This case makes a bare pouch cell into a cartridge that a child slides into a toy aircraft from the tail.

Datum: front face of the aircraft's plug, on its axis; x toward the tail, z up. The plug's blades reach to x 4.6.

- Bay: rails at y ±6.6 with tops at z -5.6, hold-downs at z 6.65, side guides at y ±15.65. It ends at x 55; the aircraft's tail there is 39 mm wide, from z -10.5 to 11.5. Behind that, the room below z 11.5 is free.
- Contents: a cell of 50 x 28 x 9 mm from x 10.8; a board of 7.8 x 27.6 x 0.8 mm from x 1.7, underside at z -3.3, with a socket 8 mm wide and 5 high facing the plug.
- A flat lid closes the top, from z 5.4 to 6.3. It is 30.4 mm wide as far as x 58.5, then narrows to 16.4 mm at its end, x 65.6.
- A sprung latch, 9.2 mm wide, lies underneath with its top at z -7.2. Its 1.2 x 4 mm screw is at x 63.

The thumb pushes with about 3 N. 100,000 a year.

The case has to guide itself into the bay, protect a soft cell and give a child something to hold. I mould it in ABS, stiff at a 0.9 mm wall.

The tray is 30.4 mm wide at its rim, which leaves about 0.5 mm to each side guide and at least 0.2 mm beside the cell. Its floor runs 0.1 mm over the rails. The front corners and lower edge are chamfered, so it finds its way in.

Behind the bay the tray grows into an end cap as wide as the tail. It stops the cartridge at the bay's mouth, holds the rear of the cell and has a finger recess. The recess serves only to push: none of its faces looks forward, so a pull would have nothing but smooth sides that narrow toward the tail. Each side therefore has an upright rib, at least 1 mm high, at x 62. The ribs stand 0.5 mm out past the tail's sides, where the room is free. A channel underneath takes the latch, with a boss for its screw.

Inside, ledges carry the board at its height. Two walls stand between the board's edge and the cell, so a knock can't drive one into the other, and two stops hold the cell from behind. Windows in the floor would save about 0.7 g, but they would leave the pouch bare: with the cartridge in a child's hand, a pencil or a key could pierce the cell through them and set it on fire. So the floor is closed at its full 0.9 mm; the latch still has 1.7 mm to rise. Beside the lid, though, the end cap stays open by up to 3 mm, and the cell can still be reached there. I ask the lid's designer to widen it there to 0.3 mm from the cap's walls. The model below doesn't include the lid.

CAD program (build123d, mm):

```python
"""Battery case. The brief's datum lies at x -12, z 39.5 here."""

import functools
import math
from build123d import *

WALL = 0.9
DRAFT = 0.7
SMALL_PILOT = 0.95
BOSS_D = 2.9
BOARD_T = 0.8
DECK_Z = 51
MOUTH_X = 43
BELLY_FRONT_X = -55.5
BELLY = [(BELLY_FRONT_X - 1, 13.5, 12, 3.5), (-40, 19.5, 17.6, 4), (24, 19.5, 17.6, 4), (MOUTH_X + 3, 19.5, 17, 8)]
CASE_FRONT_X, CASE_HALF, CASE_Z, CASE_NOSE = -11.5, 15.2, (34, 45.8), 0.5
CAP_X, CAP_END_X, CAP_Z = MOUTH_X + 0.05, (54, 58), (30.2, DECK_Z - 0.25)
CELL_X = 23.8
CELL_SIZE = (50, 28, 9)
PULL_X, PULL_H = 50, 1  # the ribs on the end cap's sides, and their least height
LATCH_HALF = 4.6
LATCH_Z = (31.2, 32.3)
LATCH_ROOT_X = 49.3
LATCH_SCREW_X = 51
GUARD_BOARD_X, GUARD_BOARD_SIZE, GUARD_BOARD_Z = -6.4, (7.8, 27.6), 36.2
PLUG_W = 8
PLUG_H = 5
PLUG_Z = GUARD_BOARD_Z + BOARD_T + PLUG_H / 2


def slope(degrees):
    return math.tan(math.radians(degrees))


def between(x, xs, ys):
    """The straight line through two points, at x."""
    return ys[0] + (ys[1] - ys[0]) * (x - xs[0]) / (xs[1] - xs[0])


def rect(x0, x1, y0, y1):
    return [(x0, y0), (x1, y0), (x1, y1), (x0, y1)]


def both_sides(half):
    """A closed outline from its half at +y."""
    return [(x, -y) for x, y in half] + [(x, y) for x, y in half[::-1] if y]


def inset(points, by):
    """The polygon with each side moved inward."""
    corners = [Vector(*p) for p in points]
    turn = math.copysign(1, sum(a.cross(b).Z for a, b in zip(corners, corners[1:] + corners[:1])))
    normals = [Vector(0, 0, turn).cross(b - a).normalized() for a, b in zip(corners, corners[1:] + corners[:1])]
    moved = [p + (m + n) * (by / (1 + m.dot(n))) for p, m, n in zip(corners, normals[-1:] + normals, normals)]
    return [(p.X, p.Y) for p in moved]


def level(points, z):
    return Wire.make_polygon([(x, y, z) for x, y in points])


def ruled(*wires):
    return Solid.make_loft(list(wires), ruled=True)


def rib(points, root, tip, draft=DRAFT):
    """A prism along z that has this outline at its tip and grows toward its root."""
    if not draft:
        return Solid.extrude(Face(level(points, root)), (0, 0, tip - root))
    return ruled(level(inset(points, -abs(tip - root) * slope(draft)), root), level(points, tip))


def turned(profile, x=0, y=0):
    """A solid of revolution about an upright axis, from (r, z) corners."""
    return Pos(x, y) * Solid.revolve(Face(Wire.make_polygon([(r, 0, z) for r, z in profile])), 360, Axis.Z)


def post(d, root, tip, x=0, y=0, draft=DRAFT):
    """A round boss or core pin along z, d across at its tip."""
    return turned([(0, root), (d / 2 + abs(tip - root) * slope(draft), root), (d / 2, tip), (0, tip)], x, y)


def across(points, y0, y1):
    """A prism along y, from (x, z) corners."""
    return Solid.extrude(Face(Wire.make_polygon([(x, y0, z) for x, z in points])), (0, y1 - y0, 0))


def pilot(d, mouth, end):
    """A cored screw hole with draft and a lead-in, d across at half its depth."""
    way, taper = math.copysign(1, end - mouth), abs(end - mouth) / 2 * slope(DRAFT)
    return turned([(0, mouth), (d / 2 + taper + 0.15, mouth), (d / 2 + taper, mouth + way * 0.2), (d / 2 - taper, end), (0, end)])


def cap_wire(z, depth, tuck=0.0):
    """The outline of the cartridge's end cap at a height; tuck draws its sides in."""
    half, end = between(z, CAP_Z, (17, BELLY[-1][1])) - depth - tuck, between(z, CAP_Z, CAP_END_X) - depth
    front = CAP_X + depth + (CAP_Z[1] - z) * slope(DRAFT)
    p = [Vector(x, y, z) for x, y in ((front, half), (end - 6.2 + depth * 0.3, half - 2), (end - 1.2, half - 7.6 + depth * 0.6), (end, 0))]
    q = [Vector(v.X, -v.Y, z) for v in p]
    return Wire([Edge.make_line(p[0], q[0]), Edge.make_three_point_arc(*q[:3]), Edge.make_three_point_arc(q[2], p[3], p[2]), Edge.make_three_point_arc(*p[2::-1])])


def case_nose(within):
    """The chamfered front corner of the cartridge, seen from above."""
    x, y = CASE_FRONT_X + within, CASE_HALF - within
    return [(x, y - 1.6 * CASE_NOSE), (x + 1.6 * CASE_NOSE, y)]


@functools.cache
def case_body(depth):
    """The battery case's outside (depth 0) or the room at that depth in it."""
    over = bool(depth)
    with BuildPart() as body:
        add(ruled(cap_wire(CAP_Z[0] + depth, depth, 3.6 - depth * 0.6), cap_wire(CASE_Z[0] - 0.3 + depth * 0.4, depth), cap_wire(CAP_Z[1] + over, depth)))
        add(rib(rect(CAP_X - 2, CAP_END_X[1], -LATCH_HALF - 0.3 - depth, LATCH_HALF + 0.3 + depth), CAP_Z[0] - 1, CASE_Z[0] + depth), mode=Mode.SUBTRACT)  # channel for the latch
        add(rib(rect(CAP_END_X[0] + 0.9 - depth, CAP_END_X[1] + 2, -8.5 - depth, 8.5 + depth), CAP_Z[0] - 1, 46 + depth), mode=Mode.SUBTRACT)  # finger recess
        top = CASE_Z[1] - WALL + over * 2
        add(rib(inset(both_sides([*case_nose(0.1), (CAP_X + 3 + depth, CASE_HALF - 0.1)]), depth), top, CASE_Z[0] + depth, 0.6))
    return body.part


def case_notches():
    """For the socket, and for the lid."""
    return [rib(rect(CASE_FRONT_X - 1, CASE_FRONT_X + WALL + 0.5, -PLUG_W / 2 - 0.1, PLUG_W / 2 + 0.1), CASE_Z[1] + 1, PLUG_Z - PLUG_H / 2 - 0.1),
            rib(rect(CAP_X - 1, CAP_X + WALL + 0.6, -CASE_HALF - 0.1, CASE_HALF + 0.1), CAP_Z[1] + 1, CASE_Z[1] - WALL)]


@functools.cache
def make_battery_case():
    floor = CASE_Z[0] + WALL
    with BuildPart() as case:
        add(case_body(0))
        for side in (-1, 1):  # upright ribs to pull by, which follow the end cap's sides
            add(ruled(cap_wire(CASE_Z[0], -PULL_H), cap_wire(CAP_Z[1], -PULL_H)) & rib(rect(PULL_X - WALL / 2, PULL_X + WALL / 2, side * 12, side * 22), CAP_Z[1], CASE_Z[0]))
        add(case_body(WALL), mode=Mode.SUBTRACT)  # the floor stays whole, to guard the cell
        add(case_notches(), mode=Mode.SUBTRACT)
        add(across([(CASE_FRONT_X, CASE_Z[0]), (CASE_FRONT_X + 0.1 + CASE_NOSE, CASE_Z[0]), (CASE_FRONT_X, CASE_Z[0] + 0.1 + CASE_NOSE)], -CASE_HALF, CASE_HALF), mode=Mode.SUBTRACT)  # lead-in
        with Locations((LATCH_SCREW_X, 0)):
            add(post(BOSS_D, floor - 0.2, floor + 2.2))
        add(rib(rect(LATCH_ROOT_X, LATCH_SCREW_X + 1.8, -1.7, 1.7), CASE_Z[0] + 0.2, LATCH_Z[1]))
        with Locations((LATCH_SCREW_X, 0)):
            add(pilot(SMALL_PILOT, LATCH_Z[1], floor + 1.3), mode=Mode.SUBTRACT)
        edge = GUARD_BOARD_X + GUARD_BOARD_SIZE[0] / 2 + 0.15
        for side in (-1, 1):  # ledges for the protection board, walls between its edge and the cell, and stops behind the cell
            add(rib(rect(edge, edge + WALL, side * 10.3, side * (CASE_HALF - WALL / 2)), floor - 0.2, GUARD_BOARD_Z + BOARD_T + 1.2))
            add(rib(rect(CASE_FRONT_X + 0.6, edge + WALL / 2, side * 11, side * (11 + WALL)), floor - 0.2, GUARD_BOARD_Z))
            add(rib(rect(CELL_X + CELL_SIZE[0] / 2 + 0.3, CELL_X + CELL_SIZE[0] / 2 + 0.3 + WALL, side * 3, side * 5.6), floor - 0.2, floor + 5))
    return case.part


result = make_battery_case()
```
